- The lower of two plates that tie together the six arm roots of a seagoing hexacopter.
- Datum: the craft's centre. Arms point to 30, 90, 150, 210, 270 and 330 degrees.
- A root 46 mm wide stands on the plate at each arm, on two feet, at radii 58 to 70 and 151 to 161.
- M3 screws come down and need a thread here: at radius 65, across the arm at -19, 0 and +19 (+ is anticlockwise); at radius 156, at -19. The screw at radius 156, +19 comes up through the plate. At 150 and 330 degrees these last two change sides.
- Four posts below take M5 screws at (±94, ±77). In flight a cage with an underwater vehicle hangs from them; on land the craft, of up to 21 kg, stands on them.
- Three motor leads an arm drop through at radii 43 to 52, within 10 mm of its axis. Other leads pass at x = 120 to 136, y = ±34.
- The flight controller sits on the plate's middle, on a pad of 64 x 41 mm (x by y). Its two leads rise at (-9, 47.5) and (9, -47.5).
- A landing pulls with up to 2 kN along an arm.
- Ten a year.

The arms pull the plate in its own plane and only the posts bend it, so a flat sheet does the work: 2.5 mm 6061-T6, laser-cut and anodised.

I lay a 49 mm spoke under each 46 mm root, and join the spokes by a hub and an 8 mm rim. The windows between them, from 72 to 145 mm out, save weight and let the leads through. Each spoke has a slot of 75 x 22 mm that stops 3 mm short of the root's feet. What remains beside it is 27 x 2.5 mm, and 2 kN gives 30 MPa there.

The screws from above end in clinch nuts, as 2.5 mm is little thread for M3. Their 24 holes of 4.2 mm are drilled after cutting, for a true fit. The six screws from below pass 3.4 mm holes. Round each post's 5.5 mm hole a 24 mm pad widens the spoke. Slots of 13 x 24 mm in the hub take the motor leads and the flight controller's two.

The posts set the thickness. A hard landing on land, at three times the craft's weight, puts 155 N on each, between feet 81 mm apart. Taken as a beam with free ends, the 13.5 mm strip beside the slot bears 59 N x 38 mm at the pad's edge, which gives 160 MPa. 6061-T6 yields at 240 MPa, so 2.5 mm holds; 2 mm would see 250 MPa.

The model, in CadQuery:

```python
"""Lower plate."""

import math
import cadquery as cq

CLEAR = {3: 3.4, 4: 4.5, 5: 5.5}
ARM_ANGLES = [30 + 60 * k for k in range(6)]
BLOCK_R = (65, 156)
BLOCK_SCREW_Y = 19
BLOCK_RING = 10
SLIT_SIDES = (1, 1, -1) * 2  # the side of each arm, 1 for anticlockwise, on which the screw at radius 156 comes up from below
LOWER_T = 2.5
CLINCH_HOLE = 4.2
PLATE_FLAT, PLATE_TIP, PLATE_SPOKE, PLATE_HUB_R, PLATE_RIM = 153, 163, 49, 72, 8
LEAD_SLOT_R = 47.5
SECTORS = [a - 30 for a in ARM_ANGLES]
RAIL = (77, 360)
RAIL_CLAMP_X = 94
BOTH = (-1, 1)


def corners(w, h, x=0):
    return [(x + a * w / 2, b * h / 2) for a in BOTH for b in BOTH]


FRAME_POSTS = corners(2 * RAIL_CLAMP_X, 2 * RAIL[0])


def on_arm(k, r, across):
    a = math.radians(ARM_ANGLES[k])
    return (r * math.cos(a) - across * math.sin(a), r * math.sin(a) + across * math.cos(a))


ROOT_SCREWS = [on_arm(k, r, -side * BLOCK_SCREW_Y) for k, side in enumerate(SLIT_SIDES) for r in BLOCK_R]
INNER_SCREWS, OUTER_SCREWS = ([on_arm(k, r, side * BLOCK_SCREW_Y) for k, side in enumerate(SLIT_SIDES)] for r in BLOCK_R)
ARM_PINS = [on_arm(k, BLOCK_R[0], 0) for k in range(6)]
LOWER_NUTS = ROOT_SCREWS + INNER_SCREWS + ARM_PINS


def hexagon(flat_r):
    return cq.Workplane("XY").polygon(6, 2 * flat_r / math.cos(math.radians(30))).extrude(LOWER_T)


def arm_slots(r, length, width, corner_r):
    return (
        cq.Workplane("XY")
        .polarArray(r, ARM_ANGLES[0], 360, 6)
        .rect(length, width)
        .extrude(LOWER_T)
        .edges("|Z")
        .fillet(corner_r)
    )


def centre_plate(slot_w, start):
    """A hexagon of six slotted spokes, a hub and a rim."""
    half = lambda r: r * math.tan(math.radians(30)) - PLATE_SPOKE / 2 / math.cos(math.radians(30))
    end = PLATE_FLAT - PLATE_RIM
    plate = hexagon(PLATE_FLAT).rotate((0, 0, 0), (0, 0, 1), 30).intersect(hexagon(PLATE_TIP))
    window = (
        cq.Workplane("XY")
        .polyline([(start, -half(start)), (end, -half(end)), (end, half(end)), (start, half(start))])
        .close()
        .extrude(LOWER_T)
        .edges("|Z")
        .fillet(6)
    )
    for angle in SECTORS:
        plate = plate.cut(window.rotate((0, 0, 0), (0, 0, 1), angle))
    return plate.cut(arm_slots(sum(BLOCK_R) / 2, BLOCK_R[1] - BLOCK_R[0] - BLOCK_RING - 6, slot_w, 8))


posts = cq.Workplane("XY").pushPoints(FRAME_POSTS).circle(12).extrude(LOWER_T)
holes = [(FRAME_POSTS, CLEAR[5]), (LOWER_NUTS, CLINCH_HOLE), (OUTER_SCREWS, CLEAR[3])]

result = centre_plate(22, PLATE_HUB_R).union(posts)
for points, diameter in holes:
    result = result.cut(cq.Workplane("XY").pushPoints(points).circle(diameter / 2).extrude(LOWER_T))
result = result.cut(arm_slots(LEAD_SLOT_R, 13, 24, 4))
```
